Please design the crank pin that hangs a leg frame on its gear. Four per robot, so 200,000 a year.

It joins three pieces. Measure along the pin from the coupler's inner face, outward positive, in mm. The acetal gear lies from -9.8 to -0.2, with an 8.0 hole narrowing to 7.9 and a catching ledge at -8.7; a fixed rod stands at -10. The ABS coupler runs from 0 to 10 and the upright from 10 to 20. Both have 8.0 holes narrowing to 7.9, with counterbores 8.7 across and 0.8 deep at each face.

The gear turns at 23 rpm against the other two, dry. The pin takes up to 25 N across at the upright and 25 N along its axis. Children push it in and pull it out by hand, many times.

The pin must turn freely, snap in and come out again, so it is a springy tube moulded in PA6, 7.6 outside and 5.6 inside. In a 7.9 hole that leaves 0.3 to turn.

Each end is slit 1.8 wide and 6.8 deep and carries two crescent lips, 8.5 across. A lip closes by 0.3 to pass the hole, at about 3.4% strain, which nylon takes and ABS wouldn't. The lips are ramped both ways. I expect them to snap at 30 to 40 N, not far above the 25 N pull; that needs a test.

A collar, 8.4 across and 0.9 wide, sits in the coupler's counterbore against the gear. The pin reaches 9.8 one way and 19.8 the other from the collar's middle, and ends 0.5 clear of the fixed rod.

In bending, 25 × 15.2 / 30 = 13 MPa. That is the whole tube at the gear's face. The slit starts 2.5 further in, and one half alone has a modulus of 3.2, not 30. If one half takes the gear's inner reaction, 380 / 8.5 = 45 N at 6.0 from the slit's root, it sees 45 × 6.0 / 3.2 = 84 MPa, about twice what moist nylon bears. The wall of the hole and the leg's other pin relieve it, but I can't say by how much. So the pin isn't proven at the slit: load it with 25 N across, in line with the lips, before the mould is cut. A flat on the collar keeps the gate mark inside the counterbore.

CAD program (build123d, mm):

```python
"""Long joint pin, along Z. Its origin is the middle of the collar, 0.3 outward of the coupler's inner face; +Z points outward."""

from math import radians, tan
from build123d import *

PITCH = 10
HALF = PITCH / 2
MOUTH = 8.7
LEAD = 0.3  # lead-in chamfer
DRAFT = 0.5
SLOPE = tan(radians(DRAFT))
PLAY = 0.2  # running clearance
GATE_SINK = 0.6  # a gate on a face that seats or runs lies this deep, so that its vestige stays under that face
PIN, PIN_BORE = 7.6, 5.6
PIN_LIP, PIN_LIP_LENGTH, PIN_LIP_CREST = 8.5, 0.65, 0.25
PIN_NOSE = 7.9  # across the lips at the pin's end, where their lead-in starts
PIN_COLLAR, PIN_COLLAR_WIDTH = 8.4, 0.9
PIN_FLAT = MOUTH / 2 - GATE_SINK  # on one side of the collar, for the gate
PIN_SLOT, PIN_SLOT_LENGTH = 1.8, 7  # a lip closes by 0.3 at 3.4% of strain
GAP = 0.1  # the lips start half this deep in the tube's wall, and stay this far from its bore


def turned(points):
    """A solid of revolution about Z from (radius, z) corners."""
    with BuildPart() as solid:
        with BuildSketch(Plane.XZ):
            Polygon(*points, align=None)
        revolve(axis=Axis.Z)
    return solid.part


def pin_end(cells):
    """How far a turning pin reaches from the middle of its collar."""
    return cells * PITCH - PLAY


def pin_lips(cells):
    """Two crescent lips at that end of a pin along +Z. They fade toward the slot, and are ramped both ways so that the kit comes apart."""
    end, throw, r = pin_end(cells), (PIN_LIP - PIN) / 2, PIN / 2
    seat, lead = end - PIN_LIP_LENGTH, (PIN_LIP - PIN_NOSE) / 2
    with BuildPart() as lips:
        with GridLocations(2 * throw, 0, 2, 1):
            add(turned([(0, seat), (r - throw - GAP / 2, seat), (r, seat + PIN_LIP_CREST), (r - lead, end), (0, end)]))
        with Locations((0, 0, end)):
            Cylinder(PIN_BORE / 2 + GAP, PITCH, mode=Mode.SUBTRACT)
    return lips.part


def pin_slot(end, way):
    """The slot, through along Y, that lets the lip at z = way * end spring."""
    with BuildPart() as slot:
        with BuildSketch(Plane.XZ):
            with Locations((0, way * end)):
                SlotOverall(2 * PIN_SLOT_LENGTH, PIN_SLOT, rotation=90)
        extrude(amount=PITCH, both=True)
    return slot.part


cells = 2

collar = [(PIN_COLLAR / 2, PIN_COLLAR_WIDTH / 2), (PIN / 2, PIN_COLLAR_WIDTH / 2)]
upper, lower = [collar + [(PIN / 2, pin_end(n)), (PIN_BORE / 2, pin_end(n))] for n in (cells, 1)]
waist = (PIN_BORE / 2 - SLOPE * (cells + 1) * HALF, (cells - 1) * HALF)
with BuildPart() as pin:
    add(turned([(r, -z) for r, z in reversed(lower)] + upper + [waist]))
    add([pin_lips(cells), pin_lips(1).mirror(Plane.XY)])
    add([pin_slot(cells * PITCH, 1), pin_slot(PITCH, -1)], mode=Mode.SUBTRACT)
    with Locations((0, PIN_FLAT, 0)):
        Box(PIN_COLLAR, PIN_COLLAR, PIN_COLLAR_WIDTH + LEAD, align=(Align.CENTER, Align.MIN, Align.CENTER), mode=Mode.SUBTRACT)

result = pin.part
```
